We need a bearing carrier for a robot's knee, 60 a year. It sits in an 8 mm thigh plate with a 47 mm bore; call the plate's outer face z = 0, with z pointing outward. The plate has four M4 threads on a 58 mm circle, and a raised rim leaves 69 mm of diameter free around them. A 6004 bearing (42 × 12) goes in flush with the plate's inner face, at z = -8, and a 6804 (32 × 7) ends at z = 42; a 20 mm axle runs in both. A push rod beside the knee pulls with 2.8 kN at peak, which puts 4.2 kN on the 6004 and 1.4 kN on the 6804. At z = 38 a kneecap's rib rests on the outside in a saddle of 36.2 mm, with about 150 N when the robot kneels.

Everything here is round about one axis, so the hub is turned from 7075 bar and then drilled.

The heavily loaded bearing lies inside the plate's thickness and just beyond it, so its 4.2 kN goes almost straight into the plate. A spigot fits the 47 mm bore, and a flange of 68 × 5 mm bolts to the outer face. Twelve 7.5 mm holes between the screws take weight out of it.

From the flange a barrel reaches out to the small bearing. It is 36 mm outside, to suit the saddle, and 30 mm inside. The 1.4 kN acts 27.5 mm beyond the barrel's root: 38,500 N mm / 2,370 mm³ = 16 MPa, so the 3 mm wall is stiff rather than highly stressed. Around the 6804 it is 2 mm. A cone joins barrel and flange. Each bearing is pressed in from its own end against a shoulder.

The part in build123d (millimetres):

```python
"""Knee hub. Its flange lies on the thigh plate at z = 0, round the main bearing."""

import math
from dataclasses import dataclass
from build123d import *

CUT = Mode.SUBTRACT


def polar(radius, angle):
    return radius * math.cos(math.radians(angle)), radius * math.sin(math.radians(angle))


def bolt_circle(pcd, count, start=0, z=0):
    return [Pos(*polar(pcd / 2, start + 360 * k / count), z) for k in range(count)]


CLEAR = {2: 2.4, 2.2: 2.4, 2.5: 2.9, 2.9: 3.4, 3: 3.4, 4: 4.5, 5: 5.5, 6: 6.6}
HEAD = {2: 3.8, 2.2: 4.2, 2.5: 4.5, 2.9: 5.5, 3: 5.5, 4: 7, 5: 8.5}
LEAD_IN = 0.4
SLIP = 0.04
SEAT = 0.02


@dataclass(frozen=True)
class Size:
    """A joint module. Its axis is z, the housing's face is z = 0, the output looks up, and the cables leave toward +x."""
    name: str
    od: float
    bearing: tuple  # output bearing: bore, outside, width; the housing's pilot has its outside diameter
    m: float  # screws of both bolt circles
    mount: tuple  # the housing's bolt circle and count
    output: tuple  # the flange's bolt circle and count
    flange: float
    pilot: float
    plate: float  # thickness of the plate that carries it
    out: float  # height of the flange's face
    waist: float = 0
    face: float = 0  # the housing's front wall
    under: float = 0  # underside of the flange's head
    hexagon: float = 0  # the carrier's stub
    teeth: tuple = ()  # face width of each planet stage, the output stage first
    motor: tuple = ()  # stator outside, stack, end winding, stator bore, rotor bore, bare rim
    torque: tuple = ()  # the motor's rated and peak N m
    cover_m: float = 0
    centre_m: float = 0  # the screw that draws flange and carrier onto the bearing's inner ring
    lock: float = 0  # thread of the ring that clamps the outer ring
    pinned: bool = False  # a dowel on the bolt circle clocks the housing on its plate

    case = property(lambda s: s.name + " long" * (len(s.teeth) > 2))
    gear = property(lambda s: LOCK_ROOM + sum(s.teeth) + CARRIER_PLATE * (len(s.teeth) - 1) + GEAR_PLAY)
    nose = property(lambda s: -s.face - s.gear)
    lock_end = property(lambda s: 0.3 - s.face)
    stub = property(lambda s: s.face + s.out - FLANGE_WEB - 0.5)
    stack_top = property(lambda s: s.nose - FRONT_WALL - COIL_GAP - s.motor[2])
    stack_end = property(lambda s: s.stack_top - s.motor[1])
    end = property(lambda s: s.stack_end - 8)
    collar = property(lambda s: COVER_LUG + RAMP * (s.od - s.waist))
    ring = property(lambda s: s.motor[0] - 2)
    pitch = property(lambda s: s.ring - 5)
    mount_spots = property(lambda s: bolt_circle(*s.mount, 180 / s.mount[1]))
    pin_spots = property(lambda s: [Pos(-s.mount[0] / 2, 0)] * s.pinned)
    output_spots = property(lambda s: bolt_circle(*s.output, 0, s.out))
    dowel_spot = property(lambda s: Pos(*polar(s.output[0] / 2, 180 / s.output[1]), s.out))
    cover_spots = property(lambda s: bolt_circle((s.od + s.motor[0]) / 2, 3, 60, s.end))


LARGE = Size("L", 95, (40, 65, 10), 5, (82, 6), (50, 6), 60, 38, 8, 9, 88, 12, 2, 30, (7, 5), (85, 13, 5.5, 63, 51, 2.2), (1.4, 3.9), 2.5, 6, 72)
CARRIER_PLATE = 1.5
GEAR_PLAY = 0.3
FRONT_WALL, COIL_GAP = 1.2, 1  # the front shield, and its gap to the potted winding
LOCK_ROOM = 3
FLANGE_WEB = 3
COVER_LUG, RAMP = 7, 0.75  # the housing's length round the cover's screws; its ramps' length to their step in diameter
THIGH_FACE = 17
THIGH_BACK = THIGH_FACE + LARGE.plate
KNEE_BEARING, KNEE_MAIN_BEARING = (20, 32, 7), (20, 42, 12)  # 6804, and 6004 on the rod's side
KNEE_HUB, KNEE_BARREL, KNEE_FLANGE = 47, 36, (68, 5)
KNEE_HUB_HOLES = bolt_circle(58, 4, 45)


def outline(points):
    """A sketch through corners (x, y), or (x, y, radius) where they are rounded."""
    stops = []
    for before, here, after in zip(points[-1:] + points[:-1], points, points[1:] + points[:1]):
        p = Vector(here[:2])
        a, b = (Vector(before[:2]) - p).normalized(), (Vector(after[:2]) - p).normalized()
        if len(here) < 3:
            stops.append([p])
            continue
        half = math.acos(a.dot(b)) / 2
        leg = here[2] / math.tan(half)
        stops.append([p + a * leg, p + (a + b).normalized() * (here[2] / math.sin(half) - here[2]), p + b * leg])
    return closed(stops)


def closed(stops):
    edges = []
    for here, after in zip(stops, stops[1:] + stops[:1]):
        edges += [Edge.make_three_point_arc(*here)] if len(here) == 3 else []
        edges += [Edge.make_line(here[-1], after[0])] if (here[-1] - after[0]).length > 1e-6 else []
    face = Face(Wire(edges))
    return face if face.normal_at().Z > 0 else -face


def turned(points, mode=Mode.ADD):
    """Revolves a profile of (diameter, z) about z; a third number chamfers that corner."""
    corners, profile = [Vector(p[0] / 2, p[1]) for p in points], []
    for k, (p, here) in enumerate(zip(points, corners)):
        profile += [here + (q - here).normalized() * p[2] for q in (corners[k - 1], corners[(k + 1) % len(corners)])] if len(p) > 2 else [here]
    return revolve(Plane.XZ * outline([(p.X, p.Y) for p in profile]), Axis.Z, mode=mode)


def posts(spots, d, z0, z1):
    return [place * Pos(0, 0, min(z0, z1)) * Solid.make_cylinder(d / 2, abs(z1 - z0)) for place in spots]


def holes(spots, d, z0, z1):
    add(posts(spots, d, z0, z1), mode=CUT)


def clearance(spots, m, grip, sunk=0):
    """Holes for screws that clamp so much, with their heads sunk."""
    holes(spots, CLEAR[m], 0, grip)
    if sunk:
        holes(spots, HEAD[m] + 1, grip, grip + sunk)


(_, seat, width), (_, main, deep) = KNEE_BEARING, KNEE_MAIN_BEARING
low, high = -LARGE.plate, THIGH_FACE + THIGH_BACK
with BuildPart() as hub:
    turned([(main - SEAT, low, LEAD_IN), (KNEE_HUB - SLIP, low, LEAD_IN), (KNEE_HUB - SLIP, 0), (KNEE_FLANGE[0], 0, 0.3), (*KNEE_FLANGE, 0.3), (KNEE_HUB + 1, KNEE_FLANGE[1]),
            (KNEE_BARREL, KNEE_FLANGE[1] + 6), (KNEE_BARREL, high, 0.3), (seat - SEAT, high, LEAD_IN), (seat - SEAT, high - width), (seat - 2, high - width),
            (seat - 2, low + deep + 6), (main - 4, low + deep + 1), (main - 4, low + deep), (main - SEAT, low + deep)])
    clearance(KNEE_HUB_HOLES, 4, KNEE_FLANGE[1])
    holes([Rot(0, 0, k * 22.5) * at for at in KNEE_HUB_HOLES for k in (1, 2, 3)], 7.5, 0, KNEE_FLANGE[1])  # lightening

result = hub.part
```
